- Keeps a robotic mower's battery from rattling under its hold-down bracket.
- Battery: 138 x 84 mm on top, flat, 1.6 kg, standing on the chassis floor.
- Bracket: a flat roof, 114 x 75 mm, fixed 2.8 mm above the battery's top.
- The bracket is lowered from above after this part is in place, so the part must stay put by itself.
- Must take up the spread in the battery's height and hold the battery down over bumps.
- Dry, inside a sealed chassis; warm in summer sun.
- 20,000 a year.

The gap is 2.8 mm and has to stay filled when battery heights vary, so the part must be soft and thicker than the gap. I choose foam 4 mm thick, squeezed by 1.2 mm, or 30 %. A battery half a millimetre low is still held.

The pad is 100 x 60 mm, which leaves about 7 mm or more to the roof's edges all round, so it needn't be placed exactly. A foam that carries 10 kPa at this squeeze presses with 6,000 mm² x 0.01 MPa = 60 N, nearly four times the battery's weight.

It is cut from self-adhesive sheet with a steel-rule die and stuck to the battery, so it can't slide when the bracket comes down. The corners have a 5 mm radius, which is kind to the rule and gives no sharp tip to peel. A flat blank is all the job needs.

CAD program (OpenSCAD, mm):

```openscad
// Battery pad.

$fn = 96;

pad = [100, 60, 4];
radius = 5;

module oblong(length, width, radius) {
    offset(r = radius)
        square([length - 2 * radius, width - 2 * radius], center = true);
}

linear_extrude(height = pad[2])
    oblong(pad[0], pad[1], radius);
```
